Design the floor of a mobile robot's welded frame. Datum: robot's middle; x left, y rear, heights from the ground.

- Castors bolt under it at height 128, at (±162, −207) and (±162, 225): M8, 76 (x) × 45 (y). One may carry 1,070 N.
- Driven wheels, 140 × 44, axles at (±180, 0), height 70, rise 10.
- Battery well, 164 × 280 inside, M6 at (±65, ±151).
- Suspension springs push up with 123 N round M8 studs at (±132, 66).
- 3 mm walls stand on it, inner faces at x ±87, x ±148 and y ±160; 3 mm hanger cheeks hang under it, the middle of their thickness at x ±96.5 and ±153.5, their pivot at y −102.
- Housing, 446 × 546 inside, corners R48; M6 at (±208, ±112), to be adjustable.
- Rear panel, M6 at (±70, 245).
- M4 at (±22, −229), (±40, 235), (±124, 80) and (±124, 150); a loudspeaker faces down at (124, 115).
- Leads with 25 × 9 plugs pass at (±114, −52) and (−48, 204).

300 a year.

Everything meets in this plate, so it is one flat blank of 4 mm S235, laser-cut, with no bends. Its outline is 442 × 542 mm, 2 mm inside the housing, so its edge backs the housing against a knock.

The battery passes through a 164 × 280 mm opening. Each wheel gets 54 × 124 mm, which leaves 5 mm beside the tyre and at least 9 mm at each end when it is fully up.

Slots of 20.4 × 3.4 mm take 20 mm tenons on the 3 mm walls and locate them for welding. The walls also stiffen the plate between the castors.

4 mm would give an M8 screw only three turns of thread, so 10.5 mm holes take weld nuts for castors and studs. The well's 8.7 mm holes take pressed nuts. The light M4 screws go straight into tapped holes. The housing's holes are 8.5 mm for M6, so it can shift 1.25 mm each way before it is tightened. Three slots let the loudspeaker sound downward.

CAD program (FreeCAD, mm):

```python
"""Base plate."""

import FreeCAD as App
import Part
from FreeCAD import Vector

WIDTH, LENGTH, CORNER = 450, 550, 50
TAB_X = 208
TAB_Y = 112
TAB_HOLE = 8.5
BASE_Z, BASE_T, BASE_INSET = 128, 4, 4  # as high as a castor; its edge backs the shell against a knock
FRAME_T = 3
TENON = 20
TENON_PLAY = 0.4
WEB_X = 87
WEB_TENONS = (-200, 20, 110)
RAIL_X = 148
RAIL_TENONS = (-200, 110, 215)
BULKHEAD_Y = 160
BULKHEAD_TENONS = (-180, -45, 45, 180)
WELL_X = 82
WELL_Y = 140
WELL_SCREWS = [(sx * 65, sy * 151) for sx in (-1, 1) for sy in (-1, 1)]
WHEEL_CUT_W = 54
WHEEL_CUT_L = 124
GROMMET_D = 35
GROMMET_X = 114
MOTOR_LEAD_Y = -52
DOCK_LEAD = (-48, 204)
FLOOR_GROMMETS = [(GROMMET_X, MOTOR_LEAD_Y), (-GROMMET_X, MOTOR_LEAD_Y), DOCK_LEAD]
CLINCH = {4: (5.4, 7.9, 2), 6: (8.7, 11, 4)}  # self-clinching nuts: hole, body, height
WELD_NUT_HOLE = 10.5
CLEARANCE = {3: 3.4, 4: 4.5, 6: 6.6, 8: 9}
WHEEL_X = 180
MOTOR_FACE = 44
CASTOR_X = 162
CASTOR_FRONT = -207
CASTOR_REAR = 225
CASTOR_HOLES = (76, 45)
CASTORS = [(sx * CASTOR_X, y) for y in (CASTOR_FRONT, CASTOR_REAR) for sx in (1, -1)]
CASTOR_BOLTS = [(sx * CASTOR_HOLES[0] / 2, sy * CASTOR_HOLES[1] / 2) for sx in (-1, 1) for sy in (-1, 1)]
CASTOR_SCREWS = [(x + dx, y + dy) for x, y in CASTORS for dx, dy in CASTOR_BOLTS]
HANGER_X = 125
PIVOT_Y = -102
HANGER_W = 60
ARM_T = 8
ARM_X = WHEEL_X - MOTOR_FACE - ARM_T / 2
SPRING_Y = 66
SPRINGS = [(ARM_X, SPRING_Y), (-ARM_X, SPRING_Y)]
BAY_X = 124
BAY_Y = 115
BAY_HOLES = 70
BAY_SCREWS = [(sx * BAY_X, BAY_Y + s * BAY_HOLES / 2) for sx in (-1, 1) for s in (-1, 1)]
CAMERA_SCREWS = [(-22, -229), (22, -229)]
PANEL_SCREWS = [(-70, 245), (70, 245)]
DOCK_SCREWS = [(-40, 235), (40, 235)]
SIDES = (1, -1)  # left, right


def block(x, y, width, length):
    return Part.makeBox(width, length, BASE_T, Vector(x - width / 2, y - length / 2, BASE_Z))


def rounded_block(x, y, width, length, radius):
    box = block(x, y, width, length)
    return box.makeFillet(radius, [e for e in box.Edges if e.BoundBox.ZLength > BASE_T / 2])


def slot(x, y, length, width):
    r = width / 2
    low, high = y - length / 2 + r, y + length / 2 - r
    a, b = Vector(x + r, low, BASE_Z), Vector(x + r, high, BASE_Z)
    c, d = Vector(x - r, high, BASE_Z), Vector(x - r, low, BASE_Z)
    wire = Part.Wire([
        Part.LineSegment(a, b).toShape(),
        Part.Arc(b, Vector(x, high + r, BASE_Z), c).toShape(),
        Part.LineSegment(c, d).toShape(),
        Part.Arc(d, Vector(x, low - r, BASE_Z), a).toShape(),
    ])
    return Part.Face(wire).extrude(Vector(0, 0, BASE_T))


def cylinders(d, places):
    return [Part.makeCylinder(d / 2, BASE_T, Vector(x, y, BASE_Z)) for x, y in places]


TAB_SCREWS = [(sx * TAB_X, sy * TAB_Y) for sx in SIDES for sy in (-1, 1)]

long, narrow = TENON + TENON_PLAY, FRAME_T + TENON_PLAY
plate = rounded_block(0, 0, WIDTH - 2 * BASE_INSET, LENGTH - 2 * BASE_INSET, CORNER - BASE_INSET)

cuts = [rounded_block(0, 0, 2 * WELL_X, 2 * WELL_Y, 3)]
cuts += [rounded_block(s * WHEEL_X, 0, WHEEL_CUT_W, WHEEL_CUT_L, 8) for s in SIDES]
cuts += [block(s * (WEB_X + FRAME_T / 2), y, narrow, long) for s in SIDES for y in WEB_TENONS]
cuts += [slot(BAY_X + dx, BAY_Y, 46, 6) for dx in (-10, 0, 10)]  # the speaker sounds through these
cuts += [block(s * (RAIL_X + FRAME_T / 2), y, narrow, long) for s in SIDES for y in RAIL_TENONS]
cuts += [block(x, s * (BULKHEAD_Y + FRAME_T / 2), long, narrow) for s in SIDES for x in BULKHEAD_TENONS]
cuts += [
    block(s * HANGER_X + leg * (HANGER_W - FRAME_T) / 2, PIVOT_Y, narrow, long)
    for s in SIDES for leg in SIDES
]
for d, places in (
    (WELD_NUT_HOLE, CASTOR_SCREWS + SPRINGS),
    (CLINCH[6][0], WELL_SCREWS),
    (GROMMET_D, FLOOR_GROMMETS),
    (TAB_HOLE, TAB_SCREWS),
    (CLEARANCE[6], PANEL_SCREWS),
    (4, BAY_SCREWS + CAMERA_SCREWS + DOCK_SCREWS),
):
    cuts += cylinders(d, places)

result = plate.cut(cuts)
Part.show(result)
```
